A robot lifts oily steel sheet, 0.6 mm thick and up, with a soft cup fixed to a steel fitting; the cup must carry 7.2 kg at 75 kPa of vacuum with a safety factor of three on its free outline, seal on sheet 5 degrees out of square, keep it from bowing and spring back unaided. Measured down from the fitting's shoulder, its foot is 25 mm across and 8.8 mm high, necked to 17 mm from 2.3 to 5.8 mm, with four 2.5 mm holes through the flange below on a 20 mm circle, and an 11 mm counterbore rising to 6.3 mm, where a 6 mm air passage opens. Above the shoulder stands a 21 mm barrel, which a spanner grips from 4.7 mm up; the sealing edge may lie at most 24 mm below the shoulder, neighbouring cups sit on 75 mm centres, and 5,000 are needed yearly.

Oil points to nitrile (here the ordinary kind, NBR), transfer moulded and vulcanised straight onto the foot, so that it fills the groove and holes and leaves no leak path.

Payload sets the lip: 7.2 × 9.81 × 3 / 0.075 = 2,825 mm², or 60 mm across. Five degrees over that width is 5.2 mm, so the lip can flatten by 6.5 mm before the working face lands. It thins to a 0.6 mm rim, and its own bending returns it.

The face carries 40 cleats, 1 mm high, which back up the thin sheet while their channels lead air and oil to the 8.3 mm hole. Sixteen ribs on the inner cone keep the flattened lip from closing off the outer air. They end short of the rim, so an unbroken band seals.

A 30 mm collar puts 2.5 mm of rubber round the foot and stops 0.7 mm above the shoulder, clear of the spanner. The recess in its top is where the mould shuts on the fitting. Everything on the face draws along the axis, and the cleats have 8 degrees of draft.

CAD program (FreeCAD, mm):

```python
"""Suction cup. Its origin is the middle of the support's shoulder, toward which the bonded rubber shrinks."""

import math

import FreeCAD as App
import Part
from FreeCAD import Vector

HEIGHT = 36
BARREL_D = 21
BARREL_CHAMFER = 0.4
ROOT_R = 0.2
SHOULDER_Z = 20.3  # the foot's top; the mould shuts on its bare inner ring
FOOT_Z = 11.5
FOOT_D = 25
FOOT_CHAMFER = 0.3
KEY_D = 17  # groove that locks a ring of rubber above the foot's flange
KEY_Z = 14.5
KEY_W = 3.5
KEY_HOLES = 4  # the rubber runs through the flange, and keys the cup against turning
KEY_HOLE_D = 2.5
KEY_CIRCLE_D = 20
SEAT_Z = 14  # bottom of the suction hole, on which the mould's pin shuts
SEAT_D = 11  # counterbore, lined with rubber
PASSAGE_CHAMFER = 0.2
LIP_D = 60
RIM_W = 0.6
RIM_H = 0.4
DOME_R = 45
NECK_Z = 14
NECK_R = 2
COLLAR_D = 30
COLLAR_Z = 21
RECESS_D = 24
RECESS_FLOOR_D = 23
PAD_D = 39
PAD_Z = 7.5
PAD_R = 1.5
HOLE_D = 8.3
RAYS = 16
FIRST_RAY = 180 / RAYS
INNER_RING = 7  # radius to the cleats' middles; this ring takes every second ray
MIDDLE_RING = 11.4
OUTER_RING = 16.4
CLEAT_L = 3.6
CLEAT_W = 3
CLEAT_H = 1
CLEAT_R = 0.2
CLEAT_DRAFT = 8
WEB_W = 2.4
WEB_H = 0.5
RIB_RING = 24.4
RIB_L = 5.8
RIB_W = (2.5, 3.2)  # at the inner and at the outer end
RIB_R = 0.5
RIB_RISE = (0.6, 0.1)  # of the ribs' crests over the inner cone, taken at the pad and at the rim

ORIGIN = Vector(0, 0, 0)
X_AXIS = Vector(1, 0, 0)
Z_AXIS = Vector(0, 0, 1)


def section_wire(points):
    """Open or closed polyline through (radius, z) points."""
    return Part.makePolygon([Vector(r, 0, z) for r, z in points])


def turn(wire):
    """Solid of revolution about Z."""
    return Part.Face(wire).revolve(ORIGIN, Z_AXIS, 360)


def circles(shape, radius, z=None):
    """Circular edges of a turned shape, at one height or at all."""
    return [
        e for e in shape.Edges
        if isinstance(e.Curve, Part.Circle)
        and abs(e.Curve.Radius - radius) < 1e-4
        and (z is None or abs(e.Curve.Center.z - z) < 1e-4)
    ]


def polar(shape, radius, count, first=0):
    """Copies of a shape on a circle about Z, turned with it."""
    moved = shape.translated(Vector(radius, 0, 0))
    return [moved.rotated(ORIGIN, Z_AXIS, first + i * 360 / count) for i in range(count)]


def make_support_body():
    """The support's outside, which is also its seat in the rubber."""
    # Flange, keying groove, shoulder and barrel
    body = turn(section_wire([
        (0, SEAT_Z), (SEAT_D / 2, SEAT_Z), (SEAT_D / 2, FOOT_Z), (FOOT_D / 2, FOOT_Z),
        (FOOT_D / 2, KEY_Z), (KEY_D / 2, KEY_Z), (KEY_D / 2, KEY_Z + KEY_W), (FOOT_D / 2, KEY_Z + KEY_W),
        (FOOT_D / 2, SHOULDER_Z), (BARREL_D / 2, SHOULDER_Z), (BARREL_D / 2, HEIGHT), (0, HEIGHT),
        (0, SEAT_Z),
    ]))
    body = body.makeFillet(ROOT_R, circles(body, BARREL_D / 2, SHOULDER_Z))
    body = body.makeChamfer(FOOT_CHAMFER, circles(body, FOOT_D / 2))
    body = body.makeChamfer(PASSAGE_CHAMFER, circles(body, SEAT_D / 2, FOOT_Z))
    body = body.makeChamfer(BARREL_CHAMFER, circles(body, BARREL_D / 2, HEIGHT))

    # Keying holes through the flange
    hole = Part.makeCylinder(KEY_HOLE_D / 2, KEY_Z - FOOT_Z, Vector(0, 0, FOOT_Z))
    return body.cut(polar(hole, KEY_CIRCLE_D / 2, KEY_HOLES))


def make_cleat():
    """One cleat, standing on XY."""
    sections = []
    for z in (0, CLEAT_H):
        inset = z * math.tan(math.radians(CLEAT_DRAFT))
        x, y = CLEAT_L / 2 - inset, CLEAT_W / 2 - inset
        sections.append(Part.makePolygon([
            Vector(-x, -y, z), Vector(x, -y, z), Vector(x, y, z), Vector(-x, y, z), Vector(-x, -y, z),
        ]))
    cleat = Part.makeLoft(sections, True, True)
    return cleat.makeFillet(CLEAT_R, [e for e in cleat.Edges if e.BoundBox.ZMax > CLEAT_H / 2])


def make_cup_form():
    """All that the mould shapes: the cup before the support's foot takes its room."""
    rim, neck = Vector(LIP_D / 2, 0, RIM_H), Vector(COLLAR_D / 2, 0, NECK_Z)
    edge, pad = (LIP_D / 2 - RIM_W, 0), (PAD_D / 2, PAD_Z)

    cleat = make_cleat().rotated(ORIGIN, X_AXIS, 180).translated(Vector(0, 0, PAD_Z))

    inner, outer = (width / 2 for width in RIB_W)
    rib = Part.Face(Part.makePolygon([
        Vector(-RIB_L / 2, -inner, 0), Vector(RIB_L / 2, -outer, 0),
        Vector(RIB_L / 2, outer, 0), Vector(-RIB_L / 2, inner, 0), Vector(-RIB_L / 2, -inner, 0),
    ])).extrude(Vector(0, 0, PAD_Z))
    rib = rib.makeFillet(RIB_R, [e for e in rib.Edges if e.BoundBox.ZLength > PAD_Z / 2])

    # A raised band on the inner cone, of which a strip on each ray is kept
    band = turn(section_wire([
        (pad[0], PAD_Z - RIB_RISE[0]), (edge[0], -RIB_RISE[1]), (edge[0], RIM_H), (pad[0], PAD_Z + RIM_H),
        (pad[0], PAD_Z - RIB_RISE[0]),
    ]))
    ribs = [band.common(strip) for strip in polar(rib, RIB_RING, RAYS, FIRST_RAY)]

    # Dome, and the fillet between it and the collar
    chord = rim - neck
    outward = Vector(-chord.z, 0, chord.x).normalize()
    dome_centre = (neck + rim) * 0.5 - outward * math.sqrt(DOME_R**2 - (chord.Length / 2) ** 2)
    crown = dome_centre + outward * DOME_R
    neck_x = COLLAR_D / 2 + NECK_R
    neck_z = dome_centre.z + math.sqrt((DOME_R + NECK_R) ** 2 - (neck_x - dome_centre.x) ** 2)
    neck_centre = Vector(neck_x, 0, neck_z)
    neck_top = Vector(COLLAR_D / 2, 0, neck_z)
    neck_end = dome_centre + (neck_centre - dome_centre) * (DOME_R / (DOME_R + NECK_R))
    neck_middle = neck_centre + (neck_top + neck_end - neck_centre * 2).normalize() * NECK_R

    # Dome, lip, pad, suction hole and collar
    outline = section_wire([
        (rim.x, rim.z), (LIP_D / 2, 0), edge, pad, (HOLE_D / 2, PAD_Z), (HOLE_D / 2, SEAT_Z), (0, SEAT_Z),
        (0, SHOULDER_Z), (RECESS_FLOOR_D / 2, SHOULDER_Z), (RECESS_D / 2, COLLAR_Z), (COLLAR_D / 2, COLLAR_Z),
        (neck_top.x, neck_top.z),
    ])
    form = turn(Part.Wire([
        Part.Arc(neck_top, neck_middle, neck_end).toShape(),
        Part.Arc(neck_end, crown, rim).toShape(),
    ] + outline.Edges))
    form = form.makeFillet(PAD_R, circles(form, PAD_D / 2, PAD_Z))

    # Cleats in three rings; the channels between them lead air and oil to the hole
    cleats = []
    for radius, count in (INNER_RING, RAYS // 2), (MIDDLE_RING, RAYS), (OUTER_RING, RAYS):
        cleats += polar(cleat, radius, count, -FIRST_RAY)

    # Low webs tie the inner cleats to the middle ones
    web = Part.makeBox(MIDDLE_RING - INNER_RING, WEB_W, WEB_H, Vector(0, -WEB_W / 2, PAD_Z - WEB_H))
    webs = polar(web, INNER_RING, RAYS // 2, -FIRST_RAY)

    # The ribs end short of the rim and leave an unbroken sealing band
    return form.multiFuse(cleats + webs + ribs).removeSplitter()


cup = make_cup_form().cut(make_support_body()).removeSplitter()

result = cup.translated(Vector(0, 0, -SHOULDER_Z))
Part.show(result)
```
